The canopy is the visible upper shell of a toy camera quadcopter. Datum: ground z = 0, origin midway between the rotors, nose toward -y.

- Close the belly at z = 30. Its six screw tubes stand at (±18, -50.5), (±22.3, -15.5) and (±22.3, 26.5). Each ends at z = 34 in a recess 3.4 mm wide and 0.8 deep; 1.7 mm screws come from below.
- Let in four arms from (±76, ±76), at 39 degrees (front) and 34.5 (rear) to the x axis, 18.7 mm wide with crowns at z = 38.5, and a nose lamp panel 35.4 mm wide at its foot, up to z = 39.5.
- Let the user press a switch at (0, 12): top at z = 39.3, stroke 0.25 mm, 1.6 N.
- Show a dark trim plate under the rear deck, which has two 2.3 mm holes at (±6, 37).
- Clear plugs and leads up to z = 45. Stay below z = 53 under the blades.
- Glossy colour, outdoor use, 100,000 a year. The moulder can't fill walls under 0.9 mm.

Gloss, colour and volume point to ABS, injection moulded in a polished cavity. The skin is 0.92 mm thick, close to the moulder's limit, because it is a large surface and mass counts in flight. Its sides lean inward, so it leaves the mould without slides. The tail leans most, by 23 degrees, and with the same level distance between its faces as at the sides its wall would be 0.87 mm thick, 0.03 mm under what the moulder can fill. So the tail's inner face lies 0.05 mm further forward, which makes the wall 0.92 mm.

Six bosses sink 0.8 mm into the belly's tubes and so place the canopy before any screw is in. They are cored up to the skin, since solid bosses would leave sink marks in the gloss. Ribs tie the four at x = ±22.3 to the sides. These start at z = 34.5 only 0.8 mm thick, since thicker ribs could mark the gloss. The moulder's 0.9 mm is for walls; a rib here bridges a gap of less than 2 mm and fills from the skin and the boss along its whole height.

The power button is part of the shell: a 10.2 mm disc on a neck 4.6 mm wide, cut free by a 1 mm slot. A post under it stops 0.3 mm above the switch. A full press bends the tongue 0.55 mm over 9 mm, a strain of about 1%, which ABS takes repeatedly.

Notches in the rim fit over the arms and the lamp panel. A window shows the trim plate, which two pegs place and glue holds.

The model, in FreeCAD:

```python
"""Canopy."""

import math
import FreeCAD as App
import Part
from FreeCAD import Vector

WALL = 0.92
DRAFT = 1  # degrees
RIB_DRAFT = 0.6  # degrees
SHUT_DRAFT = 3  # degrees, where steel shuts on steel
GAP = 0.15  # between mouldings that only pass each other
SEAM_Z = 30  # where canopy and belly meet, and the halves of each arm
BODY_PILOT = 1.35
PILOT_DEPTH = 4.8
ROTOR_XY = 76
END_Y = {"front": -1, "rear": 1}
ARM_ANGLE = {"front": 39, "rear": 34.5}
DOME_Y, DOME_Z, DECK_Z = 25, 51.2, 48
HOOD_DOME, DECK_DOME = (DOME_Z, 400, 68), (DECK_Z, 600, 90)  # summit, radius along and across
NOSE_Y, TAIL_Y, WAIST_X = -62.5, 67.5, 21.7
HOOD_FOOT = [(19.3, NOSE_Y, 4), (25, -54, 10), (26.8, -42, 40), (27.4, -13, 4), (20.3, -3, 2), (15.3, 45, 6)]
HOOD_TOP_Z, HOOD_TOP = 52, [(15.5, -60, 4), (22.5, -49.5, 10), (23.6, -39, 40), (23, -12, 4), (17.6, -3, 2), (11.7, 42, 5)]
HOOD_EDGE_R = 1.8
WING_FOOT = [(18.7, 4, 3), (27.6, 27.5, 3), (24.3, 50, 40), (21.8, 65, 5), (0, TAIL_Y, 80)]
WING_TOP_Z, WING_TOP = 51, [(13.5, -8, 3), (24.8, 24, 3), (22.4, 45, 40), (20.5, 56.5, 5), (0, 58.5, 80)]
WING_EDGE_R = 1.2
TAIL_SHIFT = 0.055  # share of the inset by which the leaning tail's inner face lies further forward, to keep its wall full
LEDGE_Z, LEDGE_Y, LEDGE_DRAFT = 42, (-11, 20), 3
INLAY_WINDOW = [(17.1, 23, 0.5), (19.2, 37, 4), (16.4, 53, 2.5), (0, 54, 60)]
INLAY_ISLAND = [(15.7, 21, 0), (13, 43.3, 5)]
INLAY_PEG, INLAY_PEG_D = (6, 37), 2
BUTTON_Y, BUTTON_R, BUTTON_NECK, BUTTON_ROOT_Y, BUTTON_SLOT = 12, 5.6, 2.8, 21, 1
SYMBOL_R, SYMBOL_STEM, SYMBOL_DEPTH = 3, 4, 0.35
BUTTON_POST_D, BUTTON_PLAY = 2.4, 0.3
GATE_PAD = (10, 67.05, 1.1)  # width, y and height of an upright land at the tail's rim
CANOPY_SCREWS = [(18, -50.5), (22.3, -15.5), (22.3, 26.5)]
TUBE_Z = 34
SPIGOT_Z = 33.2
CANOPY_BOSS, CANOPY_CORE_ZS = 3.2, (40.5, 44.1, 43.9)  # each boss is cored up to the skin
GRILLE = [(17.7, SEAM_Z, 0), (17.2, 39, 4), (0, 39.5, 120)]  # half outline: x, z, radius
GRILLE_BACK_Y = -59.8
ARM_HALF, ARM_FLARE = 6.3, 0.048  # half width at the rotor's axis, and its growth along x
ARM_CROWN_Z, ARM_RISE, ARM_BEVEL = 34.8, 0.058, (2, 3.2)
ARM_SPAN = (13, 95)
ROOT_BOTTOM_X = 21
ROOT_Y = {"front": -21, "rear": 29.7}
BOARD_Z, BOARD_T = 33.5, 0.8
SWITCH_H = 5
BOARD_TOP = BOARD_Z + BOARD_T


def lean(height, degrees=DRAFT):
    return abs(height) * math.tan(math.radians(degrees))


def both_sides(half):
    """The points of the left side, then their mirror images on the right."""
    return [*half, *((-x, *rest) for x, *rest in reversed(half) if x)]


def rect(x0, x1, y0, y1, r=0):
    (x0, x1), (y0, y1) = sorted((x0, x1)), sorted((y0, y1))
    return [(x0, y0, r), (x1, y0, r), (x1, y1, r), (x0, y1, r)]


def outline(corners, z=0, inset=0):
    """A closed wire at height z through anticlockwise corners (x, y, radius), moved inward by inset."""
    points, turns = [Vector(x, y, z) for x, y, _ in corners], []
    for k, (_, _, r) in enumerate(corners):
        come = (points[k] - points[k - 1]).normalize()
        go = (points[(k + 1) % len(points)] - points[k]).normalize()
        angle = math.atan2(come.cross(go).z, come.dot(go))
        inward = Vector(0, 0, 1).cross(come + go).normalize()
        point = points[k] + inward * (inset / math.cos(angle / 2))
        r = r and max(r - math.copysign(1, angle) * inset, 0.2)
        reach = r * math.tan(abs(angle) / 2)
        middle = point + inward * math.copysign(r / math.cos(angle / 2) - r, angle)
        turns.append((point - come * reach, middle, point + go * reach, r))
    edges = []
    for k, (start, middle, end, r) in enumerate(turns):
        if r:
            edges.append(Part.Arc(start, middle, end).toShape())
        edges.append(Part.LineSegment(end, turns[(k + 1) % len(turns)][0]).toShape())
    return Part.Wire(edges)


def ruled(*wires):
    return Part.makeLoft(list(wires), True, True)


def prism(corners, z0, z1, draft=0, inset=0):
    """Has the outline's size at z0 and narrows by the draft toward z1; a negative draft widens it."""
    if not draft:
        return Part.Face(outline(corners, z0, inset)).extrude(Vector(0, 0, z1 - z0))
    return ruled(outline(corners, z0, inset), outline(corners, z1, inset + lean(z1 - z0, draft)))


def post(x, y, root_z, tip_z, d, draft=DRAFT):
    """A boss or core pin that measures d at its tip and widens toward its root."""
    height = abs(tip_z - root_z)
    base, way = Vector(x, y, root_z), Vector(0, 0, math.copysign(1, tip_z - root_z))
    if not draft:
        return Part.makeCylinder(d / 2, height, base, way)
    return Part.makeCone(d / 2 + lean(height, draft), d / 2, height, base, way)


def pilot(x, y, mouth_z, way, d, depth=PILOT_DEPTH):
    """The hole for a thread-forming screw that enters at mouth_z and goes up (1) or down (-1)."""
    draft = DRAFT if depth <= PILOT_DEPTH else RIB_DRAFT
    return post(x, y, mouth_z - way * 0.1, mouth_z + way * depth, d - 2 * lean(depth - PILOT_DEPTH / 3, draft), draft)


def with_mirror(shape):
    return [shape, shape.mirror(Vector(0, 0, 0), Vector(1, 0, 0))]


def dome(curves, drop):
    """All that lies under a doubly curved top, lowered by drop."""
    (summit, along_r, across_r), half_x, half_y = curves, 32, 95
    sag_x, sag_y = half_x**2 / (2 * (across_r - drop)), half_y**2 / (2 * along_r)
    surface = Part.BezierSurface()
    surface.increase(2, 2)
    for i in (-1, 0, 1):
        for j in (-1, 0, 1):
            z = summit - 1.03 * drop + (-sag_x if i else sag_x) + (-sag_y if j else sag_y)
            surface.setPole(i + 2, j + 2, Vector(i * half_x, DOME_Y + j * half_y, z))
    return surface.toShape().extrude(Vector(0, 0, -35))


def domed(foot, top, top_z, curves, edge_r, inset):
    """A body with leaning sides from the seam up to the dome, rounded where they meet."""
    body = ruled(outline(both_sides(foot), SEAM_Z, inset * 1.03), outline(both_sides(top), top_z, inset * 1.03))
    body = body.common(dome(curves, inset))
    summit = max(body.Faces, key=lambda face: face.CenterOfMass.z)
    return body.makeFillet(edge_r - inset, summit.Edges)


def canopy_skin(inset=0):
    """Hood and spine, the lower wings beside the spine, and the ledges at the waist."""
    hood = domed(HOOD_FOOT, HOOD_TOP, HOOD_TOP_Z, HOOD_DOME, HOOD_EDGE_R, inset)
    foot, top = ([*half[:-2], *((x, y - TAIL_SHIFT * inset, r) for x, y, r in half[-2:])] for half in (WING_FOOT, WING_TOP))
    wings = domed(foot, top, WING_TOP_Z, DECK_DOME, WING_EDGE_R, inset)
    ledges = prism(rect(-WAIST_X, WAIST_X, *LEDGE_Y), SEAM_Z, LEDGE_Z - inset, LEDGE_DRAFT, inset)
    return hood.fuse(wings).fuse(ledges).removeSplitter()


def grille_window():
    window = prism(both_sides([(GRILLE[0][0], SEAM_Z - 1, 0), *GRILLE[1:]]), -GRILLE_BACK_Y - 1.5, -NOSE_Y + 3, inset=-0.1)
    return window.rotated(Vector(0, 0, 0), Vector(1, 0, 0), 90)


def canopy_windows():
    """Notches in the canopy's rim for the grille and the four arms, whose crowns they bear on."""
    notches = [
        beam_top(-GAP).transformed(arm_place(end).toMatrix()).common(root_limit(end, ROOT_BOTTOM_X - 1, -GAP))
        for end in END_Y
    ]
    return [*(side for notch in notches for side in with_mirror(notch)), grille_window()]


def arm_place(end):
    angle = math.radians(ARM_ANGLE[end])
    heading = math.degrees(math.atan2(-END_Y[end] * math.sin(angle), -math.cos(angle)))
    return App.Placement(Vector(ROTOR_XY, END_Y[end] * ROTOR_XY, 0), App.Rotation(Vector(0, 0, 1), heading))


def half_width(x):
    return ARM_HALF + ARM_FLARE * x


def crown_z(x):
    return ARM_CROWN_Z + ARM_RISE * x


def beam(half_section):
    """A beam along x from half of its cross-section, which is a function of x."""
    wires = []
    for x in ARM_SPAN:
        points = [Vector(x, y, z) for y, z in both_sides(half_section(x))]
        wires.append(Part.makePolygon([*points, points[0]]))
    return ruled(*wires)


def beam_top(inset=0):
    def half_section(x):
        y, top = half_width(x) - inset, crown_z(x)
        knee = crown_z(x) - ARM_BEVEL[1] - inset / 3
        return [(y, SEAM_Z), (y - lean(knee - SEAM_Z, SHUT_DRAFT), knee), (y - (top - knee) * ARM_BEVEL[0] / ARM_BEVEL[1], top)]

    return beam(half_section)


def root_limit(end, x, inset=0):
    """What is kept of a left arm above the seam."""
    corners = rect(x, 2 * ROTOR_XY, ROOT_Y[end], END_Y[end] * 2 * ROTOR_XY)
    return prism(corners, SEAM_Z - 6, SEAM_Z + 32, SHUT_DRAFT, inset - lean(6, SHUT_DRAFT))


def open_ring(outer_r, outer_x, inner_r, inner_x, z, height, ends=()):
    """A ring round the button's centre, open toward +y, whose two ends may run on through further points."""
    half = [
        (outer_x, BUTTON_Y + math.sqrt(outer_r**2 - outer_x**2)),
        *ends,
        (inner_x, BUTTON_Y + math.sqrt(inner_r**2 - inner_x**2)),
    ]
    left, right = (Part.makePolygon([Vector(side * x, y, z) for x, y in half]).Edges for side in (1, -1))
    outer, inner = (
        Part.Arc(Vector(x, y, z), Vector(0, BUTTON_Y - r, z), Vector(-x, y, z)).toShape()
        for (x, y), r in ((half[0], outer_r), (half[-1], inner_r))
    )
    wire = Part.Wire([outer, *right, inner, *reversed(left)])
    return Part.Face(wire).extrude(Vector(0, 0, height))


gate_pad = prism(rect(-GATE_PAD[0] / 2, GATE_PAD[0] / 2, GATE_PAD[1] - 2, GATE_PAD[1]), SEAM_Z, SEAM_Z + GATE_PAD[2], DRAFT)
canopy = canopy_skin().fuse(gate_pad).removeSplitter()
canopy = canopy.cut(canopy_skin(WALL))

bosses = []
for x, y in CANOPY_SCREWS:
    bosses += with_mirror(post(x, y, DOME_Z, SPIGOT_Z, CANOPY_BOSS, RIB_DRAFT))
for x, y in CANOPY_SCREWS[1:]:
    bosses += with_mirror(prism(rect(x, x + 9, y - 0.4, y + 0.4), TUBE_Z + 0.5, DOME_Z, -RIB_DRAFT))
bosses.append(post(0, BUTTON_Y, DOME_Z + 1, BOARD_TOP + SWITCH_H + BUTTON_PLAY, BUTTON_POST_D))
bosses.append(post(0, BUTTON_Y, DOME_Z + 1, DOME_Z - 1.8, 2 * SYMBOL_R + 2, 0))
bosses += [post(x, y, DOME_Z + 1, DECK_Z - 3, INLAY_PEG_D) for x, y in both_sides([INLAY_PEG])]
bosses = bosses[0].multiFuse(bosses[1:]).common(canopy_skin(WALL / 2))
canopy = canopy.fuse(bosses).removeSplitter()

pilots = []
for (x, y), core_z in zip(CANOPY_SCREWS, CANOPY_CORE_ZS):
    pilots += with_mirror(pilot(x, y, SPIGOT_Z, 1, BODY_PILOT, core_z - SPIGOT_Z))
canopy = canopy.cut(pilots)
canopy = canopy.cut(canopy_windows())

# Window for the dark inlay, round the end of the spine
inlay = prism(both_sides(INLAY_WINDOW), LEDGE_Z + 1, LEDGE_Z + 11)
inlay = inlay.cut(prism(both_sides(INLAY_ISLAND), LEDGE_Z + 1, LEDGE_Z + 11))
canopy = canopy.cut(inlay)

# The power button is a tongue, cut free by a ring and two slots
slot_r = BUTTON_SLOT / 2
outer_x, inner_x = BUTTON_NECK + slot_r, BUTTON_NECK - slot_r
canopy = canopy.cut(open_ring(
    BUTTON_R + slot_r, outer_x, BUTTON_R - slot_r, inner_x, DOME_Z - 3, 4,
    [(outer_x, BUTTON_ROOT_Y), (inner_x, BUTTON_ROOT_Y)],
))

symbol_z = DOME_Z - 0.3 - SYMBOL_DEPTH
symbol_gap = 1.5 * BUTTON_SLOT
ring = open_ring(SYMBOL_R + slot_r, symbol_gap, SYMBOL_R - slot_r, symbol_gap, symbol_z, 2)
low, high = BUTTON_Y, BUTTON_Y + SYMBOL_STEM - 1
a, b = Vector(-slot_r, low, symbol_z), Vector(slot_r, low, symbol_z)
c, d = Vector(slot_r, high, symbol_z), Vector(-slot_r, high, symbol_z)
stem = Part.Wire([
    Part.Arc(a, Vector(0, low - slot_r, symbol_z), b).toShape(),
    Part.LineSegment(b, c).toShape(),
    Part.Arc(c, Vector(0, high + slot_r, symbol_z), d).toShape(),
    Part.LineSegment(d, a).toShape(),
])
canopy = canopy.cut([ring, Part.Face(stem).extrude(Vector(0, 0, 2))])

result = canopy
Part.show(result)
```
